At the back of our pavement robot a rubber safety edge must switch when it touches somebody. Behind it runs a stiff plate, and two upright posts carry that plate. You have the post.

It stands on a steel cross bar, 25 mm wide; take the bar's top as zero. The plate's underside lies at 194.5. It is held by an M6 screw from above.

If the robot reverses into something at one corner, the nearer post takes 680 N forward at plate height. The edge needs 3 mm of travel to switch, at 30 N, and the post shouldn't eat into that. Forty a year.

This is a short cantilever: 680 N at 195 mm makes 133 N m at the foot.

A 25 x 25 x 1.5 square tube in S235 stands flush on the 25 mm bar, so all four sides can be welded. Its section modulus is just under 1,000 mm³, which gives about 136 MPa against a yield of 235. The head then moves 0.7 mm. At the 30 N that switches the edge it moves 0.03 mm, which the 3 mm of travel won't notice.

A bought M6 tube insert is pressed into the open top, and its flange of 2.5 carries the plate. That leaves 192 of the 194.5 for the tube. The post has no holes, since the insert brings the thread and closes the top while the weld closes the foot. It is one saw cut at each end, and it gets its coat together with the frame.

The part in build123d (millimetres):

```python
"""Tail post. It lies along x with its middle at the origin, so the bar's top is at one end, 96 away; both ends are alike.
The heights below are from the ground, where the bar's top is at 145."""

from build123d import *

MAX = (Align.CENTER, Align.CENTER, Align.MAX)
SIDES = (1, -1)  # left, right
CLEAR = {3: 3.4, 4: 4.5, 5: 5.5, 6: 6.6, 8: 9}  # clearance holes
RIVET_NUT = {4: (6, 9, 4.7, 8.7, 4.5), 5: (7, 10, 5.6, 9.8, 5.5)}  # hole, head, neck, length once set, thread
BELT_Z = 215
BELT_TAIL_Z = 352
SHELL_SCREW_X = 260
BUMPER = (12, 8)
REAR_BUMPER = (30, 25)
TUBE, TUBE_WALL, TUBE_R, VENT_HOLE = 25, 1.5, 3, 4
RAIL_X, RAIL_Y, RAIL_Z = 110, (-455, 459), 120  # heights are those of undersides
CROSS_Z = 60
BEARER_Z = 235
BEARER_LENGTH = 548
HEAD_HOLE = 11
FLUSH_NUT_HEAD = 8  # countersunk heads of the bearers' rivet nuts; the post has none
FLOOR_SCREW_X = 67
TUB_SCREW_X, MAST_SCREW_X = 170, 35
NOSE_BACKER_T = 3
TAIL_BACKER_T = 2
TUBE_INSERT = (15, 2.5)
PIVOT_X = 18
DROOP_X = 45
PIVOT_HOLE = 10.1
TRAY_MOUNT_Y = (-425, -215)
CROSS_LENGTH = 2 * RAIL_X + TUBE
BUMPER_Z, REAR_BUMPER_Z = BELT_Z - 1 - BUMPER[1] / 2, BELT_TAIL_Z - 1 - REAR_BUMPER[1] / 2
NOSE_BACKER_Z = BUMPER_Z - NOSE_BACKER_T / 2
TAIL_BACKER_Z = REAR_BUMPER_Z + TAIL_BACKER_T / 2
TUBES = {  # length, and holes as (place from the middle, face, diameter, countersink if any); a tube lies along its own x
    "Rail": (RAIL_Y[1] - RAIL_Y[0], [(y - sum(RAIL_Y) / 2, (0, 0, 1), RIVET_NUT[4][0]) for y in TRAY_MOUNT_Y] + [(0, (0, 0, -1), VENT_HOLE)]),
    "Bumper bar": (CROSS_LENGTH, []),
    "Cross member": (CROSS_LENGTH, [(s * FLOOR_SCREW_X, (0, 0, -1), RIVET_NUT[5][0]) for s in SIDES]),
    "Pivot tube": (CROSS_LENGTH, [(s * x, (0, face, 0), PIVOT_HOLE) for s in SIDES for x in (PIVOT_X, DROOP_X) for face in SIDES]),
    "Post": (RAIL_Z - CROSS_Z - TUBE, [(0, (0, 1, 0), VENT_HOLE)]),
    "Upright": (BEARER_Z - RAIL_Z - TUBE, [(0, (0, 1, 0), VENT_HOLE)]),
    "Nose post": (NOSE_BACKER_Z - TUBE_INSERT[1] - RAIL_Z - TUBE, []),
    "Tail post": (TAIL_BACKER_Z - TUBE_INSERT[1] - RAIL_Z - TUBE, []),
    "Bearer": (BEARER_LENGTH, [(s * x, *hole) for s in SIDES for x, *hole in ((TUB_SCREW_X, (0, 0, 1), RIVET_NUT[5][0], FLUSH_NUT_HEAD), (SHELL_SCREW_X, (0, 0, 1), CLEAR[6]), (SHELL_SCREW_X, (0, 0, -1), HEAD_HOLE), (MAST_SCREW_X, (0, -1, 0), RIVET_NUT[5][0]))]),
}
name = "Tail post"

length, holes = TUBES[name]
with BuildPart() as part:
    with BuildSketch(Plane.YZ):
        RectangleRounded(TUBE, TUBE, TUBE_R)
        RectangleRounded(TUBE - 2 * TUBE_WALL, TUBE - 2 * TUBE_WALL, TUBE_R - TUBE_WALL, mode=Mode.SUBTRACT)
    extrude(amount=length / 2, both=True)
    for x, face, d, *countersink in holes:
        with Locations(Plane((x, 0, 0), z_dir=face).offset(TUBE / 2)):
            if countersink:
                CounterSinkHole(d / 2, countersink[0] / 2, TUBE / 2, counter_sink_angle=90)
            else:
                Cylinder(d / 2, TUBE / 2, align=MAX, mode=Mode.SUBTRACT)

result = part.part
```
